A plush puppy's mouth needs a firm surround that guides a pacifier in and gives the muzzle's cloth a sound edge.

Datum: the snout's front face on the tongue's axis.

- The snout is ABS, 1.6 mm thick and about 28.4 mm wide at its end, with its lower edge 11.2 mm below the axis. Its lower corners have a radius of 8.2 mm, and the edge round its front face is rounded by 2.2 mm.
- Its hole is a half moon, 19.3 wide, 3.55 above and 8.35 below the axis, countersunk from behind by 0.7 mm.
- The pacifier's stem passes through: 17.0 wide, 2.4 above, 7.2 below. So does a smaller tongue.
- The cloth, 1 mm thick, has an opening 20 wide, 2.6 above and 9.6 below.
- Foam padding begins 3.8 mm behind the face; the nose's mounting begins 13 mm above the axis.
- The surround stands a 90 N pull, and the cloth's edge a 70 N one.
- No room for screws.

Two things pull here: a child on the surround and a child on the cloth. The cloth needs glue area, so the 1.2 mm lip runs on as a skirt round the snout's end, 38.5 mm wide and 3.6 mm deep, just short of the foam. Cheeks and chin are bonded over both. Towards the nose I cut it off straight, 5.5 mm above the axis.

A tube with 1 mm walls goes through the snout. Its bore is 17.2 mm wide, 0.1 clear of the stem at each side. ABS can be formed hot, so a mandrel swages the tube's end 0.7 mm outward into the countersink. That fastens it all round without a screw and leaves a lead-in for the tongue.

The average shear is low: 90 N over about 50 mm of edge, 0.7 deep, is 2.6 MPa. But lip and flare also bend, and unevenly, so this joint needs a pull test on the first mouldings, and so does the cloth's bond.

Two 1 mm notches mark the lower lip.

The model, in CadQuery:

```python
"""Mouth socket. Its lip and skirt lie under the muzzle's cloth; the lip shows only below the tongue. The end of its tube is swaged into the snout's countersink, and its flared bore leads the tongue in."""

import math

import cadquery as cq

WALL = 1.6
DRAFT = 1
LIP_T = 1.2
MOUTH_BORE, MOUTH_TUBE, MOUTH_LIP = (17.2, 2.5, 7.3), (19.2, 3.5, 8.3), (28, 5.5, 11)  # half moons; the lip lies under the fur, and is cut off straight above
SKIRT = [(0.8, 31.5, 12.2), (0, 35, 13), (-1.2, 37.5, 13.6), (-3.6, 38.5, 14.2)]
SKIRT_ROOM = [(0, 31, 11.5), (-0.6, 33.4, 12.2), (-1.4, 35, 12.6), (-3.6, 36, 13.1)]
MOUTH_NOTCH = (4.5, 1, 9.4)  # x and width of the two notches under the tongue, and how far down they reach
MOUTH_FLARE, LEAD_IN = 0.7, 0.5  # how far the tube's end is swaged out into the snout's countersink, and its bore widened there


def moon(size, z, more=0):
    """The outline of a half moon at z, larger by more all round: two half ellipses that meet at its corners."""
    wide, above, below = size
    return cq.Wire.assembleEdges([
        cq.Edge.makeEllipse(wide / 2 + more, high + more, pnt=cq.Vector(0, 0, z), angle1=start, angle2=start + 180)
        for high, start in ((above, 0), (below, 180))
    ])


def half_moon(size, *levels):
    """A column along z through outlines (z, more)."""
    return cq.Solid.makeLoft([moon(size, z, more) for z, more in levels], True)


def skirt(rows):
    """The outside of the mouth socket's skirt, or the room in it for the snout's end. It runs on toward the nose."""
    return cq.Solid.makeLoft([moon((wide, wide, below), z) for z, wide, below in rows], True)


staked = True

(x, wide, low), (span, above, below) = MOUTH_NOTCH, MOUTH_LIP
draft = math.radians(DRAFT)
cut_off = cq.Plane(origin=(0, above, LIP_T), xDir=(1, 0, 0), normal=(0, math.cos(draft), math.sin(draft)))

socket = (
    cq.Workplane(obj=skirt([(LIP_T, span, below), *SKIRT]))
    .cut(cq.Workplane(obj=skirt(SKIRT_ROOM)))
    .cut(cq.Workplane(cut_off).rect(100, 100).extrude(100))
)
if staked:
    socket = (
        socket
        .union(cq.Workplane(obj=half_moon(MOUTH_TUBE, (-WALL, MOUTH_FLARE), (MOUTH_FLARE - WALL, 0), (0, 0))))
        .cut(cq.Workplane(obj=half_moon(MOUTH_BORE, (-WALL, LEAD_IN), (LEAD_IN - WALL, 0))))
    )
else:
    socket = socket.union(
        cq.Workplane(obj=half_moon(MOUTH_TUBE, (-WALL - (MOUTH_FLARE ** 2 - LEAD_IN ** 2) / 2, 0), (0, 0)))
    )
socket = socket.cut(cq.Workplane(obj=half_moon(MOUTH_BORE, (-2 * WALL, 0), (LIP_T - 0.3, 0), (LIP_T, 0.3))))

# two notches in the lower lip
notches = cq.Workplane("XY").pushPoints([(x, -low / 2), (-x, -low / 2)]).rect(wide, low).extrude(LIP_T)

result = socket.cut(notches)
```
